- The upper link of a robot arm, between shoulder and elbow drives on parallel axes 980 mm apart.
- Datum: the shoulder axis and the link's face at the shoulder drive, whose output sits 4 mm deep in it; x runs to the elbow. The elbow's face looks the same way and stands 5 mm proud.
- Shoulder drive: 170 mm round output, ten M12 threads and a 10 mm dowel on a 136 mm circle. Peak torque 3,500 Nm.
- Elbow drive: 124 mm output, ten M10 threads and an 8 mm dowel on a 92 mm circle. Peak torque 1,400 Nm.
- The shoulder's buffers must be struck between 6 and 33 mm proud of the face, 124 to 162 mm from the axis, between 9° and 32° toward the front edge.
- A 20 mm stop pin stands 104 mm from the elbow axis, on the shoulder's side, 5° toward the front edge.
- Two mastering gauges each need a notch that looks the way of the face. The shoulder's is 131 mm from its axis, 29° toward the front edge and 33 mm proud of the face; the elbow's is 126 mm from its axis, in line with the stop pin and 10.5 mm behind the face.
- A sheet cover closes the far side of each hub, on four M5 screws. M5 earth screws go into the far side at x = 360 and 700.
- Hose brackets fasten to the far side at x = 260 and 800. The hoses run 112 mm behind the face.
- The shoulder motor lifts this part, so weight counts.
- Dust and spray; 100 a year.

A closed hollow beam gives stiffness in bending and twist for little weight. At 100 a year a cored sand casting in A356 is the way to get one. The walls are 13 mm, and the beam narrows to about 115 mm at its waist.

Each hub has a 4 mm deep pilot that centres it, and a radial slot for the dowel, which only sets the angle. The screws go in from the far side, through open wells that also hold the core. They clamp 24 mm of metal at the shoulder and 29 mm at the elbow, on washers in spot faces. Ten M12 at 57 kN hold 10 × 57 × 0.15 × 68 mm = 5,800 Nm by friction, against 3,500 Nm.

A cast lug meets the buffers, and a pad carries the stop pin. Small pads inside the wall keep the bracket holes from breaking into the hollow. Both hubs are machined in one set-up a side.

The part in build123d (millimetres):

```python
"""Link arm. The shoulder axis (A2) is the y axis, and the elbow axis (A3) is parallel to it at x = 980.
The shoulder's face, the brief's datum, lies at y = -76 and looks along +y; the front edge is toward -z."""

import math
from dataclasses import dataclass, replace
from functools import cache
from build123d import *

LINK_LENGTH = 980
DRAFT = 1.2
LEAN = math.tan(math.radians(DRAFT))
DRIVEN = 0.04  # a pin or sleeve that is driven in is this much over its bore
SLIP = 0.04
SLOT_DEPTH, SLOT_ROOM, SLOT_CORNER = 12, 1, 3.5  # the slot for a drive's dowel, with the room at each end
LEAD_IN = 0.5
PITCH = {3: 0.5, 4: 0.7, 5: 0.8, 6: 1, 6.35: 1.27, 8: 1.25, 10: 1.5, 12: 1.75, 18: 1.5, 20: 2.5}
CLEARANCE = {3: 3.4, 4: 4.5, 5: 5.5, 6: 6.6, 8: 9, 10: 11, 12: 13.5, 20: 22}
HEAD = {3: 5.5, 4: 7, 5: 8.5, 6: 10, 8: 13, 10: 16, 12: 18}
WASHER = {5: (5.3, 10, 1), 8: (8.4, 16, 1.6), 10: (10.5, 20, 2), 12: (13, 24, 2.5), 20: (21, 37, 3)}  # ISO 7089: bore, outside, thickness
STRIKER_R, STRIKER_ANGLES, STRIKER_Y = (124, 162), (-32, -9), -43  # the cast lug that meets the shoulder's buffers
A3_STOP_R = 104
A3_STOP_ANGLE = 185
PIN_SHANK = 20
PIN_DEPTH = 46
A2_GAUGE_R, A2_NOTCH_ANGLE, A3_GAUGE_R = 131, -29, 126
LINK_PARTING, LINK_OUTER, HUB_OUTER = -128, -146, -148
LINK_ROWS = [(0, -102, 102, -84), (90, -95, 94, -82), (180, -81, 85, -74), (275, -66, 78, -72), (375, -56, 74, -73), (480, -49, 70, -77),
             (590, -47, 68, -84), (690, -51, 67, -88), (785, -59, 69, -88), (880, -72, 74, -88), (980, -79, 79, -88)]
LINK_WALL = 13
LINK_PANEL, LINK_PANEL_AT = (108, 30), (244, 41)
SHOULDER_HUB_R, ELBOW_HUB_R = 105, 82
SHOULDER_FACE_Y, ELBOW_FACE_Y, HUB_FLOOR_Y = -76, -71, -104
RECESS = 4  # depth of both pilots
LINK_CLAMPS = (260, 800)
LINK_HOSE_Z = 6
NAME_PANEL_DEPTH = 1.5
X = Vector(1, 0, 0)
Y = Vector(0, 1, 0)
UNDER = (Align.CENTER, Align.CENTER, Align.MAX)


def facing(normal, x=0, y=0, z=0):
    """The plane through a point that looks along a normal; its x is the piece's x, or its y on a plane across x."""
    return Plane((x, y, z), Y if abs(normal.X) > 0.99 else X, normal)


def polar(radius, angle, centre=(0, 0)):
    return centre[0] + radius * math.cos(math.radians(angle)), centre[1] + radius * math.sin(math.radians(angle))


def circle_of(count, diameter, start=0):
    return tuple(polar(diameter / 2, start + 360 * k / count) for k in range(count))


def grid_of(width, height, centre=(0, 0)):
    return tuple((centre[0] + i * width / 2, centre[1] + j * height / 2) for i, j in ((1, 1), (-1, 1), (-1, -1), (1, -1)))


def side_plane(y):
    """A sketch plane in x and z at that y. It looks along -y."""
    return facing(-Y, y=y)


def turn(points, plane=Plane.XY, curve=(), mode=Mode.ADD):
    """Revolves an outline of (radius, height) about the plane's normal; a smooth curve may close it."""
    with BuildSketch(Plane(plane.origin, plane.x_dir, -plane.y_dir)) as outline:
        with BuildLine():
            if curve:
                Spline(*curve)
                Polyline(curve[-1], *points, curve[0])
            else:
                Polyline(*points, close=True)
        make_face()
    revolve(outline.sketch, Axis(plane.origin, plane.z_dir), mode=mode)


def drafted(outline, front, back, mode=Mode.ADD):
    """Draws an outline out of the parting to both sides, with draft."""
    for amount in (front, -back):
        extrude(outline, amount, taper=DRAFT, mode=mode)


def boss(plane, diameter, length, draft=3):
    """A round boss that ends in the plane."""
    with Locations(plane):
        Cone(diameter / 2 + length * math.tan(math.radians(draft)), diameter / 2, length, align=UNDER)


def rounded(plane, corners, radius):
    with BuildSketch(plane) as outline:
        with BuildLine():
            Polyline(*corners, close=True)
        make_face()
        if radius:
            fillet(outline.vertices(), radius)
    face = outline.sketch.face()
    return face if face.normal_at().dot(plane.z_dir) > 0 else -face


def tangents(circles):
    """Where a band leaves and meets each of the circles (x, y, radius), which are listed anticlockwise."""
    ways = [math.degrees(math.atan2(b[1] - a[1], b[0] - a[0]) - math.acos((a[2] - b[2]) / math.dist(a[:2], b[:2])))
            for a, b in zip(circles, circles[1:] + circles[:1])]
    return [(c, ways[k - 1], ways[k - 1] + (ways[k] - ways[k - 1]) % 360) for k, c in enumerate(circles)]


def band(plane, circles, inset=0):
    """The outline of a band stretched round circles."""
    arcs = [[polar(c[2] - inset, angle, c) for angle in (start, (start + end) / 2, end)] for c, start, end in tangents(circles)]
    with BuildSketch(plane) as outline:
        with BuildLine():
            for arc, following in zip(arcs, arcs[1:] + arcs[:1]):
                ThreePointArc(*arc)
                Line(arc[2], following[0])
        make_face()
    return outline.sketch.face()


def section(x, z0, z1, y0, parting, y1, full, ridge=None):
    """A link's outline across x, widest at the parting. full: 0.55 is round, 1 nearly square; ridge: how far the +y face falls from its crest."""
    middle, edges = (z0 + z1) / 2, []
    for z in (z0, z1):
        for y in (y0, y1):
            out = (y - parting) * (full if ridge is None or y == y0 else 0.6)
            fall = ridge if ridge and y == y1 else 0
            edges.append(Edge.make_bezier((x, parting, z), (x, parting + out, z + math.copysign(2 * LEAN * out, middle - z)),
                                          (x, y - fall, middle + (z - middle) * full), (x, y, middle)))
    return Face(Wire(edges))


@dataclass(frozen=True)
class Holes:
    """A pattern of holes that go into a plane. thread: its depth; sink: a counterbore's diameter and depth; cone: a 90 degree countersink's diameter."""
    plane: Plane
    points: tuple
    d: float
    depth: float
    thread: float = 0
    sink: tuple = ()
    reamed: bool = False
    fine: float = 0
    cone: float = 0

    @property
    def pitch(self):
        return self.fine or PITCH[self.d]

    @property
    def drill(self):
        return round(self.d - self.pitch + 0.01, 1) if self.thread else self.d

    def cut(self):
        for d, depth in ((self.drill, self.depth), (self.d, self.thread), self.sink or (0, 0)):
            if depth:
                with Locations(*self.places()):
                    Cylinder(d / 2, depth, align=UNDER, mode=Mode.SUBTRACT)
        if self.cone:
            with Locations(*self.places()):
                Cone(self.d / 2, self.cone / 2, (self.cone - self.d) / 2, align=UNDER, mode=Mode.SUBTRACT)

    def places(self, down=0):
        return [self.plane.location * Pos(x, y, -down) for x, y in self.points]

    def threads(self):
        return [{"male": False, "d": self.d, "pitch": self.pitch, "from": tuple(a.position), "to": tuple(b.position)}
                for a, b in zip(self.places(), self.places(self.thread))]


def tapped(plane, points, d, thread):
    """Blind tapped holes, drilled three pitches deeper than the thread."""
    return Holes(plane, points, d, thread + math.ceil(3 * PITCH[d]), thread)


def passing(plane, points, screw, depth, sunk=0):
    """Clearance holes for cap screws, counterbored if sunk."""
    return Holes(plane, points, CLEARANCE[screw], depth, sink=(HEAD[screw] + (0.5 if screw < 6 else 1), sunk) if sunk else ())


def gauge_notch(plane):
    """The 90 degree seat whose lowest point the pin of a gauge cartridge finds."""
    return Holes(plane, ((0, 0),), 2, 4, cone=6)


@dataclass(frozen=True)
class Seat:
    """A round recess in a plane. One that fits is bored and has a lead-in."""
    plane: Plane
    d: float
    depth: float
    fit: bool = False

    def cut(self):
        with Locations(self.plane):
            Cylinder(self.d / 2, self.depth, align=UNDER, mode=Mode.SUBTRACT)
            if self.fit:
                Cone(self.d / 2, self.d / 2 + LEAD_IN, LEAD_IN, align=UNDER, mode=Mode.SUBTRACT)


@dataclass(frozen=True)
class Pocket:
    """A milled pocket with round corners whose floor is the plane."""
    plane: Plane
    length: float
    width: float
    radius: float
    height: float

    def cut(self):
        with BuildSketch(self.plane) as floor:
            RectangleRounded(self.length, self.width, self.radius)
        extrude(floor.sketch, self.height, mode=Mode.SUBTRACT)


@dataclass(frozen=True)
class Turned:
    """A stepped round piece along z. Each step is (diameter, the z where it ends), or a cone (diameter, z, end diameter)."""
    start: float
    outside: tuple
    inside: tuple = ()
    edge: float = 0.3

    @property
    def end(self):
        return self.outside[-1][1]

    def side(self, steps, out):
        """The outline of the outside (out = 1) or the bore (out = -1), with every proud corner chamfered."""
        radii = [(s[0] / 2, s[-1] / 2 if len(s) > 2 else s[0] / 2) for s in steps]
        ends, points = [self.start, *(s[1] for s in steps)], []
        for k, (r0, r1) in enumerate(radii):
            for r, z, way, other in ((r0, ends[k], 1, radii[k - 1][1] if k else None), (r1, ends[k + 1], -1, radii[k + 1][0] if k + 1 < len(radii) else None)):
                proud = r > 0 and r0 == r1 and (other is None or out * (r - other) > 2 * self.edge)
                corner = [(r - out * self.edge, z), (r, z + way * self.edge)][::way] if proud else [(r, z)]
                points += [p for p in corner if p not in points[-1:]]
        return points

    def revolve(self, plane=Plane.XY):
        turn(self.side(self.outside, 1) + self.side(self.inside or ((0, self.end),), -1)[::-1], plane)


@dataclass(frozen=True, eq=False)
class Reducer:
    """z = 0 is the face of the case's flange that bears on the housing; the output looks along +z."""
    name: str
    ratio: float
    kg: float
    flange: tuple  # diameter, thickness
    body: tuple  # pilot diameter, length behind the flange, z of its front
    hub: tuple  # the output's diameter, z of its face, diameter of that face
    seal: tuple  # outside diameter, width
    case_screws: tuple  # count, circle, size, depth of the counterbore
    hub_screws: tuple  # count, circle, size, depth of the thread
    shaft: Turned
    dowel: float = 0

    @property
    def case_points(self):
        return circle_of(*self.case_screws[:2], 180 / self.case_screws[0])

    @property
    def hub_points(self):
        return circle_of(*self.hub_screws[:2], 180 / self.hub_screws[0])

    @property
    def dowel_point(self):
        return ((self.hub_screws[1] / 2, 0),)

    def dowel_slot(self, floor):
        """The radial slot in a pilot's floor that takes the output's dowel: the pilot alone centres the link, and the dowel only clocks it."""
        bottom = Plane(floor.location * Pos(*self.dowel_point[0], -SLOT_DEPTH))
        return Pocket(bottom, self.dowel + 2 * SLOT_ROOM, self.dowel + SLIP, SLOT_CORNER, SLOT_DEPTH)

    @property
    def case_holes(self):
        return passing(Plane.XY.offset(self.flange[1]), self.case_points, self.case_screws[2], self.flange[1], self.case_screws[3])

    @property
    def hub_holes(self):
        return Holes(Plane.XY.offset(self.hub[1]), self.hub_points, self.hub_screws[2], self.hub_screws[3], self.hub_screws[3])


MAIN_REDUCER = Reducer("hollow cycloidal reducer, 238 mm flange, 36.75:1, 1176 N m", 36.75, 19.5, (238, 18), (198, 44, 30), (170, 40, 170), (190, 10),
                       (12, 218, 10, 0), (10, 136, 12, 24), Turned(-61, ((68 + DRIVEN, -47), (72, 10)), ((60, 10),), LEAD_IN), 10)
A3_REDUCER = Reducer("cycloidal reducer, 182 mm flange, 121:1, 600 N m", 121, 8.9, (182, 16), (152, 34, 28), (124, 40, 124), (144, 9),
                     (12, 168, 8, 0), (10, 92, 10, 20), Turned(-58, ((26, 30),), ((13, -30), (0, 30)), LEAD_IN), 8)
BRACKET_POINTS = ((-9, -40), (9, -40))
SHOULDER_FACE, ELBOW_FACE = facing(Y, 0, SHOULDER_FACE_Y), facing(Y, LINK_LENGTH, ELBOW_FACE_Y)
HUBS = {"shoulder": (SHOULDER_FACE, SHOULDER_HUB_R, MAIN_REDUCER), "elbow": (ELBOW_FACE, ELBOW_HUB_R, A3_REDUCER)}
STOP_PIN_AT, ELBOW_BOSS_Y = polar(A3_STOP_R, A3_STOP_ANGLE, (LINK_LENGTH, 0)), -86.5
STRIKER_FLARE = 0.55  # degrees that each face of the lug loses to draft on its way to the buffers
STRIKER = [polar(STRIKER_R[i], STRIKER_ANGLES[j] + (2 * j - 1) * STRIKER_FLARE) for i, j in ((0, 0), (1, 0), (1, 1), (0, 1))]
LINK_BRACKETS = [facing(-Y, x, HUB_OUTER, LINK_HOSE_Z) for x in LINK_CLAMPS]
LINK_EARTHS = tapped(facing(-Y, 0, HUB_OUTER, -8), ((LINK_CLAMPS[0] + 100, 0), (LINK_CLAMPS[1] - 100, 0)), 5, 11)
HUB_RIM = 22


def cover_points(hub_r):
    return circle_of(4, 2 * hub_r - 30, 45)


def hub_cuts(name, face, hub_r, reducer):
    x, screw = face.origin.X, reducer.hub_screws[2]
    return {
        f"{name} pilot": Seat(face, reducer.hub[0] + SLIP, RECESS, True),
        f"{name} dowel slot": reducer.dowel_slot(face.offset(-RECESS)),
        f"{name} screws": Holes(facing(-Y, x, HUB_FLOOR_Y - 3), reducer.hub_points, CLEARANCE[screw], face.origin.Y - HUB_FLOOR_Y + 3, sink=(WASHER[screw][1] + 1, 3)),
        f"{name} cover screws": tapped(facing(-Y, x, HUB_OUTER), cover_points(hub_r), 5, 11),
    }


LINK_CUTS = {
    **hub_cuts("shoulder", *HUBS["shoulder"]),
    **hub_cuts("elbow", *HUBS["elbow"]),
    "stop pin": Holes(ELBOW_FACE, (polar(A3_STOP_R, -A3_STOP_ANGLE),), PIN_SHANK, PIN_DEPTH + 3, reamed=True),
    "A2 notch": replace(gauge_notch(facing(Y, y=STRIKER_Y)), points=(polar(A2_GAUGE_R, -A2_NOTCH_ANGLE),)),
    "A3 notch": replace(gauge_notch(facing(Y, LINK_LENGTH, ELBOW_BOSS_Y)), points=(polar(A3_GAUGE_R, -A3_STOP_ANGLE),)),
    "tooling holes": passing(facing(-Y, LINK_LENGTH / 2, HUB_FLOOR_Y - 3), grid_of(LINK_LENGTH, 36), 6, 40),
    "lower bracket screws": tapped(LINK_BRACKETS[0], BRACKET_POINTS, 5, 10.5),
    "upper bracket screws": tapped(LINK_BRACKETS[1], BRACKET_POINTS, 5, 10.5),
    "earth screws": LINK_EARTHS,
}


def link_sections(rows, wall):
    return [section(x, z0 + wall, z1 - wall, LINK_OUTER + wall, LINK_PARTING, crest - wall, 0.9, 0.36 * (crest - wall - LINK_PARTING)) for x, z0, z1, crest in rows]


@cache
def link_blank():
    with BuildPart() as blank:
        beam = loft(link_sections(LINK_ROWS, 0))
        with BuildPart(mode=Mode.SUBTRACT):  # the sunk panel for the maker's name
            extrude(rounded(side_plane(SHOULDER_FACE_Y + 6), grid_of(*LINK_PANEL, LINK_PANEL_AT), 3), 36, taper=DRAFT)
            add(Pos(0, -NAME_PANEL_DEPTH) * beam, mode=Mode.SUBTRACT)
        for face, hub_r, _ in HUBS.values():
            x, high, low = face.origin.X, face.origin.Y - LINK_PARTING, HUB_OUTER - LINK_PARTING
            turn([(0, low), (hub_r - 6, low), (hub_r - 2, low + 2), (hub_r - 0.3, low + 6), (hub_r, 0), (hub_r - high * LEAN, high), (0, high)], facing(Y, x, LINK_PARTING))
        parting = side_plane(LINK_PARTING)
        pad = [(*STOP_PIN_AT, 17), (*polar(ELBOW_HUB_R - 18, A3_STOP_ANGLE, (LINK_LENGTH, 0)), 34)]
        extrude(band(parting, pad), LINK_PARTING - ELBOW_FACE_Y, taper=DRAFT)  # carries the stop pin of A3
        drafted(rounded(parting, STRIKER, 4), 4, STRIKER_Y - LINK_PARTING)
        boss(facing(Y, 850, ELBOW_BOSS_Y, -6), 26, 18, 20)
        for place in LINK_EARTHS.places():
            boss(place, 20, 8, 10)
        for plane in LINK_BRACKETS:  # pads for the hose brackets
            extrude(rounded(side_plane(LINK_PARTING), grid_of(44, 30, (plane.origin.X, LINK_HOSE_Z - 37)), 6), LINK_PARTING - HUB_OUTER, taper=3)
    return blank.part


@cache
def link_core():
    """The hollow of the beam and the screw wells of both hubs."""
    with BuildPart() as core:
        ends = [(x, -50, 50, HUB_FLOOR_Y + 7) for x in (40, 100, LINK_LENGTH - 80, LINK_LENGTH - 30)]
        loft(link_sections([*ends[:2], *LINK_ROWS[2:-2], *ends[2:]], LINK_WALL), ruled=True)
        Holes(side_plane(HUB_OUTER), (STOP_PIN_AT,), PIN_SHANK + 18, 80).cut()  # metal round the stop pin
        for name in ("lower bracket screws", "upper bracket screws", "earth screws"):  # pads that keep these holes blind
            replace(LINK_CUTS[name], d=20, depth=19, thread=0).cut()
        for face, hub_r, *_ in HUBS.values():
            well = hub_r - HUB_RIM
            turn([(0, HUB_OUTER - 10), (well, HUB_OUTER - 10), (well, HUB_FLOOR_Y - 6), (well - 3, HUB_FLOOR_Y - 3), (0, HUB_FLOOR_Y - 3)], facing(Y, face.origin.X))
    return core.part


def way(frame, x=0, y=0, z=1):
    return [round(v, 7) for v in ((frame * Pos(x, y, z)).position - frame.position).normalized()]


blank = link_blank()
core = link_core()
cuts = LINK_CUTS

with BuildPart() as part:
    add(blank)
    add(core, mode=Mode.SUBTRACT)
    for feature in cuts.values():
        feature.cut()

result = part.part
```
